The ankle of a small biped needs a beam that joins the shins to the foot. Its centre is the datum, and both sets of axes lie at its height.

- **Shins:** 3 mm pins run across the beam, 25 mm ahead and behind. They turn in pairs of flanged 3 × 8 × 4 mm bearings, flange 0.9 mm thick, with 1 mm between their inner rings. The pair may take 9 mm over its flanges.
- **Foot:** it rolls on a ground 3 mm pin standing out of each end of the beam. The foot's bearings begin 38.5 mm from the centre.
- **Roll stop:** the roll must end at 10° either way. Below lies the foot's base, from 16 to 24 mm down, with a window 13.7 mm wide and 68 mm long.

A flat landing brings 28 N up at each end; toe or heel first, one end takes up to 70 N. Indoors; four beams a year.

Bearings, not strength, size this beam. Each pair sinks 3.1 mm from both sides with 1 mm between, so the beam is 7.2 mm thick. It is 76 mm long, which leaves 0.5 mm for a shim before the foot's bearings, and 14 mm high, with 3 mm above and below the 8 mm seats. Even 70 N at a lever of 15.5 mm gives only about 6 MPa there.

The roll pins are pressed into 2.97 mm holes, 6.5 mm deep in the end faces. These stop 2.5 mm short of the bearing seats.

The roll stop is part of the beam: a keel 16 mm long that reaches 19 mm down into the foot's window. At 10° its edge stands 3.6 × cos 10° + 19 × sin 10° = 6.84 mm to the side, where the window's wall is at 6.85.

I mill it from 6061-T6 plate in one profile, with 4.5 mm fillets at the keel.

CAD program (build123d, mm):

```python
"""Ankle beam, drawn on its side about its centre: x runs along the foot, y up and z across."""

import math
from build123d import *

BAR_Y = 25  # front and rear bars stand this far from the leg's middle
LEAD = 0.3  # lead-in of seats and shaft ends
BEARINGS = {  # bore, outside, width, flange's diameter and thickness
    "Pivot": (3, 8, 4, 9.5, 0.9),  # F693, static rating 180 N
    "Knee": (3, 10, 4, 11.5, 1),  # F623, 220 N
    "Hip": (5, 13, 4, 15, 1),  # F695, 430 N
    "Input": (4, 9, 4, 10.3, 1),  # F684
    "Output": (10, 19, 5, 21, 1),  # F6800, 840 N
    "Cup": (15, 21, 4, 0, 0),  # 6702, 580 N
    "Stub": (8, 14, 4, 0, 0),  # MR148, 385 N
    "Trunnion": (15, 21, 4, 0, 0)}  # 6702
BORE, OUTSIDE, WIDTH, _, FLANGE = (dict(zip(BEARINGS, column)) for column in zip(*BEARINGS.values()))
SEAT_PRESS = 0.01  # the outer rings are pressed in
SEAT = {kind: d - SEAT_PRESS for kind, d in OUTSIDE.items()}
SUNK = {kind: WIDTH[kind] - FLANGE[kind] for kind in BEARINGS}  # how far each goes into its seat
CORNER_R, ROOT_R = 1, 4.5  # inside corners keep the cutter's round
EYE_SPACERS = {"Pivot": 1, "Knee": 6, "Hip": 6}  # between the inner rings of a pair; each is faced to its own eye within 0.02, and the pair has 0.07 of end play
EYE_T = {kind: 2 * SUNK[kind] + spacer for kind, spacer in EYE_SPACERS.items()}  # the bar or boss that holds the pair
BEAM_T, BEAM_L, BEAM_H, KEEL_L, KEEL_DROP = EYE_T["Pivot"], 76, 14, 16, 19  # the keel is the ankle's stop
ROLL_PIN_DEPTH = 6
ROLL_HOLE_D, ROLL_HOLE_DEPTH = 2.97, ROLL_PIN_DEPTH + 0.5
DOWN = (Align.CENTER, Align.CENTER, Align.MAX)
X = Vector(1, 0, 0)
Z = Vector(0, 0, 1)


def at(point, z_dir=Z, x_dir=None):
    return Plane(origin=point, z_dir=z_dir, x_dir=x_dir).location


def holes(d, points, z=0):
    with Locations([(x, y, z) for x, y in points]):
        Hole(d / 2)


def seats(builder, d, points):
    """Reamed or bored through, with a lead-in at both mouths."""
    holes(d, points)
    rims = builder.edges(Select.LAST).filter_by(GeomType.CIRCLE)
    chamfer(rims, LEAD)


def blind(d, depth, way, points, lead=0):
    with Locations([at(point, way) for point in points]):
        Cylinder(d / 2, depth, align=DOWN, mode=Mode.SUBTRACT)
        if lead:
            Cone(d / 2, d / 2 + lead, lead, align=DOWN, mode=Mode.SUBTRACT)


def corners(sketch, *points):
    return [v for v in sketch.vertices() if any(math.dist((abs(v.X), v.Y), p) < 1e-3 for p in points)]


with BuildPart() as beam:
    with BuildSketch() as side:
        RectangleRounded(BEAM_L, BEAM_H, CORNER_R)
        RectangleRounded(KEEL_L, KEEL_DROP, CORNER_R, align=(Align.CENTER, Align.MAX))
        fillet(corners(side, (KEEL_L / 2, -BEAM_H / 2)), ROOT_R)
    extrude(amount=BEAM_T / 2, both=True)
    seats(beam, SEAT["Pivot"], [(-BAR_Y, 0), (BAR_Y, 0)])
    for s in (-1, 1):
        blind(ROLL_HOLE_D, ROLL_HOLE_DEPTH, s * X, [(s * BEAM_L / 2, 0, 0)], LEAD)

result = beam.part
```
